Two 6001 ball bearings (12 × 28 × 8 mm) sit on a 12 mm shaft in a robot's belt drive, with 6 mm between their facing sides. The spacer fills that gap between the inner rings, which are about 17 mm across, and passes on the clamping force of one M4 screw of class 12.9 in the shaft's end. It turns with the shaft; a fixed circlip beside it reaches inward to a diameter of 18.4 mm. The place is dry and indoors, and 1,200 spacers a year are wanted.

The gap sets the length of 6 mm; what is left to choose is the wall. An outside diameter of 16 mm stays on the inner rings and passes the circlip's ears with 1.2 mm to spare. The bore of 12.2 mm slides freely over the shaft, since the bearings do the centring.

With 0.2 mm edge breaks the end faces measure 66 mm². The screw's stress area is 8.8 mm², so even at its yield of 1,080 MPa the faces see only about 145 MPa.

Free-cutting steel, turned and parted off from bar, gives square faces cheaply. Blackening is enough in a dry place.

The model, in CadQuery:

```python
"""Bearing spacer."""

import cadquery as cq

HOUSING_FOOT = -12.5
HOUSING_TOP = 11.5
HOUSING_LIP = 2
BEARING_BORE = 12
BEARING_H = 8
SPACER_D = 16
COUNTER_JOURNAL = HOUSING_TOP - HOUSING_FOOT - HOUSING_LIP

SPACER_H, SPACER_BORE = COUNTER_JOURNAL - 2 * BEARING_H, BEARING_BORE + 0.2
EDGE = 0.2

# a ring with its four edges broken
result = (
    cq.Workplane("XY")
    .circle(SPACER_D / 2)
    .circle(SPACER_BORE / 2)
    .extrude(SPACER_H)
    .faces("<Z or >Z")
    .edges()
    .chamfer(EDGE)
)
```
